An electric actuator raises the sprayer on the back of a tracked machine, and its lower end pivots on this piece. The pivot is a 10 mm pin lying across the machine. A 40 mm square frame tube runs parallel to the pin, level with it, its rear face 49 mm ahead of the pin's axis. The actuator's fork straddles the piece with a slot 7.2 mm wide, whose floor is 22 mm above the pin. The actuator stands nearly upright, swings about 7° in all, and presses down with up to 4 kN in a jolt. Mud and spray reach it; 100 are made a year.

A single flat plate suits a fork: 6 mm of S235 leaves 0.6 mm on each side in the 7.2 mm slot, enough for coating and a slight lean.

The load hangs 49 mm from the tube, so the foot sees 4 kN × 49 mm = 196 N m. At 34 mm high its section modulus is 6 × 34² / 6 = 1,156 mm³, which gives 170 MPa against a yield of 235. Toward the eye the moment falls away, and the plate narrows to 28 mm. Its rounded nose and low top edge stay under the slot's floor through the swing.

The eye is 10.2 mm, a running fit on the pin, with a bearing pressure of 4,000 / (10 × 6) = 67 MPa. The blank is laser-cut flat, and its straight foot is welded to the tube.

The part in OpenSCAD (millimetres):

```openscad
// Lift lug. Its eye is the origin; the foot is welded to the rear cross tube.

$fn = 96;

PLATE = 6;  // frame, levers and links
CROSS = 40;
LOW_Z = 130;
REAR_LOW_Y = -525;
ACTUATOR_PIN = 10.2;
LIFT_BASE = [-594, LOW_Z];

function uv(c) = [c[0], c[1]];
function unit(v) = v / norm(v);

// Arc of radius r at corner p, between edges of directions d and e.
function arc(p, d, e, r) =
    let (turn = atan2(d[0] * e[1] - d[1] * e[0], d * e),
         centre = p - d * r * tan(turn / 2) + r * [-d[1], d[0]],
         start = atan2(d[1], d[0]) - 90,
         steps = max(1, ceil($fn * turn / 360)))
    [for (i = [0 : steps])
        let (a = start + turn * i / steps)
        centre + r * [cos(a), sin(a)]];

// A convex polygon through corners [u, v] or [u, v, radius], counterclockwise.
module outline(corners) {
    n = len(corners);
    polygon([
        for (i = [0 : n - 1])
            let (c = corners[i],
                 p = uv(c),
                 d = unit(p - uv(corners[(i + n - 1) % n])),
                 e = unit(uv(corners[(i + 1) % n]) - p))
            each (len(c) == 3 ? arc(p, d, e, c[2]) : [p])
    ]);
}

reach = REAR_LOW_Y - CROSS / 2 - LIFT_BASE[0];

module lug() {
    rotate([90, 0, 90])
        linear_extrude(PLATE)
            difference() {
                outline([[-13, -14, 12], [reach, -17], [reach, 17], [reach - 8, 17, 3], [-13, 14, 12]]);
                circle(d = ACTUATOR_PIN);
            }
}

lug();
```
